This is the body panel over the right rear wheel of an orchard robot. It keeps mud off the fruit bin and closes the corner to the tail panel. The wheel must come off sideways with the panel in place.

Datum: the axle; x to the rear, z up, y outward from the robot's middle.
- Tyre: radius 165, from y 180 to 320.
- Bin side: flat, outer face at y 210, ending at x 110, rim at z 235. It has M5 clearance holes at (x, z) = (-201, 25), (-166, 117) and (93, 180), and an opening of radius 182 round the axle. The head of an M6 button screw, 10.5 across and 3.3 high, stands on its outer face at (-219, -35.3).
- Tail panel: starts at y 125, outer face at x 154.
- Running board: ends at x -229, top at z 2, falling to -12 at that end.
- Bay door: lies on the bin side, 1.9 thick, from z -17 to 123; ends at x -228.

Stay within y 335. Expect branches, hands leaning on it, rain and sun. We build 30 robots a year, with no budget for a mould.

A double-curved panel at 30 a year, without a mould, points to nylon powder printing. PA12 takes knocks from branches without cracking, and paint closes its pores and keeps the sun off.

The skin is 3.5 mm thick. It rises from the running board over the wheel, then turns round the bin's corner and ends 0.5 mm short of the tail panel. Its outer edge keeps at least 40 mm from the tyre, and behind the wheel the side is left open. The wheel can therefore be drawn straight out.

At the seam the skin's rear face lies within 1 mm of the tail panel's, at x 154, from the lower end up to z 200. That closes the corner but for the 0.5 mm gap. The tail panel is only 3.5 mm thick, so a face 4 to 7 mm further in would leave a slit of up to about 3.5 mm.

A flat wall, also 3.5 mm, lies on the bin's side and takes the three M5 screws in 5.5 mm holes. It ends on a 184 mm radius round the axle, 19 mm clear of the tyre, and shields the bin's side above and ahead of the wheel. Skin and wall are one piece, so there is no joint where mud could collect. The panel is printed standing on end.

The panel's foot, at z -28, is 2 mm above the M6 screw head on the bin's side. A foot at z -30 would clear the head by only 0.05 mm, and a printed edge can be 0.3 mm out.

The part in CadQuery (millimetres):

```python
"""Right rear fender. x counts from the robot's middle and z from the ground: the axle is at x 450, z 165."""

import cadquery as cq

SHELL = 3.5  # printed panels
CLEAR = {3: 3.4, 4: 4.5, 5: 5.5, 6: 6.6, 8: 9.0}  # ISO 273 medium
WHEELBASE = 900
TYRE_R = 165
AXLE_X = WHEELBASE / 2
BIN_X = (-465, 560)
BIN_Y = 210
REAR_ARCH_R = 184
REAR_FENDER_ROWS = [
    [(280, -319, 125), (240, -319, 125), (226, -308, 125), (226, -260, 125), (226, -190, 125)],
    [(284, -319, 195), (242, -319, 203), (227, -308, 206), (229, -260, 206), (230, -190, 206)],
    [(298, -317, 255), (257, -317, 274), (242, -306, 282), (246, -258, 280), (250, -190, 278)],
    [(328, -314, 305), (296, -314, 337), (283, -303, 350), (288, -256, 345), (294, -190, 340)],
    [(372, -309, 340), (355, -309, 385), (348, -298, 403), (351, -254, 396), (354, -190, 386)],
    [(432, -301, 350), (428, -301, 396), (426, -290, 413), (426, -250, 406), (426, -190, 396)],
    [(505, -289, 350), (505, -289, 396), (503, -279, 411), (499, -245, 405), (495, -190, 396)],
    [(574, -273, 340), (574, -274, 396), (568, -265, 410), (555, -236, 405), (530, -188, 396)],
    [(601, -236, 310), (604, -240, 394), (596, -233, 410), (574, -212, 405), (541, -178, 396)],
    [(604, -175, 265), (605, -175, 390), (596, -175, 410), (576, -168, 406), (544, -158, 397)],  # from here on flush with the tail panel, at x 604
    [(604, -115, 250), (605, -115, 388), (596, -115, 410), (576, -115, 407), (544, -115, 398)],
]
REAR_ARCH = [(243, 137), (246, 210), (264, 277), (305, 334), (366, 371), (440, 385)]  # it starts at the foot, 2 above the head of the bin's M6 screw
TAIL_ARCH = [(-255, 385), (-200, 369), (-160, 332), (-136, 290), (-128, 272)]
WELL_EDGE = [(223, 137), (227, 210), (249, 282), (292, 342), (354, 386), (430, 399)]
REAR_FENDER_SCREWS = [(249, 190), (284, 282), (543, 345)]
TAIL_Y = 125


def arched(plane, level, curve, *corners):
    """A smooth curve, closed by straight lines through the corners."""
    return (
        cq.Workplane(plane)
        .workplane(offset=level)
        .spline(curve)
        .polyline(corners, includeCurrent=True)
        .close()
    )


def eased(points, count):
    """Evenly counted points on the smooth curve that these points steer."""
    last = len(points) - 2
    knots = [0, 0, *range(last + 1), last, last]
    curve = []
    for t in (last * k / (count - 1) for k in range(count)):
        span = min(int(t), last - 1)
        a, b, c = map(cq.Vector, points[span:span + 3])
        a += (b - a) * ((t - knots[span + 1]) / (knots[span + 3] - knots[span + 1]))
        b += (c - b) * ((t - knots[span + 2]) / (knots[span + 4] - knots[span + 2]))
        curve.append(a + (b - a) * (t - span))
    return curve


def skin(rows):
    """A flowing panel: the surface that the rows steer, with its wall on the inside."""
    ribs = [eased(row, 3 * len(row)) for row in rows]
    grid = [eased(line, 2 * len(rows)) for line in zip(*ribs)]
    surface = cq.Face.makeSplineApprox(grid, tol=0.5, maxDeg=3)
    return surface.thicken(-SHELL if surface.normalAt().z > 0 else SHELL)


# sketches on XZ: x, z; levels are -y
# sketches on YZ: y, z; levels are x
bottom, lip = REAR_ARCH[0][1], REAR_ARCH[-1][1]

wheel_opening = arched(
    "XZ", BIN_Y - 5, REAR_ARCH, (575, lip), (575, 0), (0, 0), (0, bottom)
).extrude(400 - (BIN_Y - 5))
tail_opening = arched(
    "YZ", BIN_X[1], TAIL_ARCH, (0, TAIL_ARCH[-1][1]), (0, 0), (-400, 0), (-400, lip)
).extrude(700 - BIN_X[1])

# the wall of the wheel well lies on the bin's side
well = (
    arched(
        "XZ", BIN_Y - 2, WELL_EDGE,
        (BIN_X[1], WELL_EDGE[-1][1]), (BIN_X[1], TYRE_R), (AXLE_X, bottom),
    )
    .extrude(SHELL + 2)
    .cut(
        cq.Workplane("XZ")
        .workplane(offset=BIN_Y - 5)
        .center(AXLE_X, TYRE_R)
        .circle(REAR_ARCH_R)
        .extrude(SHELL + 10)
    )
)

bin_space = cq.Workplane(origin=(0, -BIN_Y, 0)).box(BIN_X[1] + 0.5, BIN_Y, 450, centered=False)
tail_space = cq.Workplane(origin=(0, -TAIL_Y - 0.5, 0)).box(700, TAIL_Y + 0.5, 450, centered=False)
screw_holes = (
    cq.Workplane("XZ")
    .workplane(offset=BIN_Y)
    .pushPoints(REAR_FENDER_SCREWS)
    .circle(CLEAR[5] / 2)
    .extrude(SHELL)
)

left = (
    cq.Workplane(obj=skin(REAR_FENDER_ROWS))
    .cut(wheel_opening)
    .cut(tail_opening)
    .union(well)
    .cut(bin_space)
    .cut(tail_space)
    .cut(screw_holes)
)

result = left.mirror("XZ")
```
